Four rods pull two end blocks together over a set of air cylinder barrels. The barrels alone must set the distance between the blocks. Design the rod; 800 a year are needed.

Positions from the front block's inner face:
- Front block: M5 x 0.8 thread, 11.5 mm deep. The rod goes in 10 mm and is locked with adhesive.
- Rear block: inner face at 137 mm, a plate 9 mm thick with a 5.5 mm hole, then an M5 nut 4.7 mm high. Nothing may stand beyond 152 mm.
- The nearest barrel leaves room for a rod up to 12 mm across.
- Clamping force 1.2 kN a rod; the air's share is 201 N at 10 bar, and pistons striking the rear block load each rod with up to 0.85 kN.
- The rod must be held against turning while its nut is tightened.
- Surroundings up to 100 °C.

The M5 threads carry the load: 1.2 kN on a stress area of 14.2 mm² is 85 MPa, easy for 303 stainless. It exceeds the 0.85 kN of the stops, so the joint stays closed. Between them the shank is 6 mm across, ground centreless, and the ends are turned down and threaded.

The shank's shoulders must not act as spacers. They stop 2.5 mm short of the front block and 0.5 mm short of the rear one, so all the clamping force reaches the barrels.

Two flats, 5 mm apart and 10 long, start 5 mm from the front block. A spanner there holds the rod while the nut turns, and keeps that torque off the bonded front thread. The rod is 162 mm long in all. It ends at 152 mm, 1.3 mm past the nut.

The model, in build123d:

```python
"""Tie rod. z = 0 is the end in the front block; M5 at both ends."""

from build123d import *

GAP = 137  # clear between the blocks
LEAD_IN = 0.3
REAR_L = 15
FLATS = 5
TIP_CHAMFER = 0.7
TIE_D = 6
TIE_THREAD = 5
TIE_IN = 10  # set so deep in the front block, and locked
TIE_BARE, TIE_SHORT = 2.5, 0.5  # from the front block and from the rear block to the shank's shoulders
TIE_FLATS_AT, TIE_FLATS_L = 15, 10
TIE_L = TIE_IN + GAP + REAR_L
SHANK_FROM, SHANK_TO = TIE_IN + TIE_BARE, TIE_IN + GAP - TIE_SHORT
UP = (Align.CENTER, Align.CENTER, Align.MIN)

with BuildPart() as rod:
    with Locations((0, 0, SHANK_FROM)):
        Cylinder(TIE_D / 2, SHANK_TO - SHANK_FROM, align=UP)
    chamfer(rod.edges().filter_by(GeomType.CIRCLE), LEAD_IN)
    Cylinder(TIE_THREAD / 2, TIE_L, align=UP)
    ends = rod.edges().group_by(Axis.Z)
    chamfer(ends[0] + ends[-1], TIP_CHAMFER)
    with Locations((0, 0, TIE_FLATS_AT)), GridLocations(FLATS + TIE_D, 0, 2, 1):
        Box(TIE_D, TIE_D, TIE_FLATS_L, align=UP, mode=Mode.SUBTRACT)

result = rod.part
```
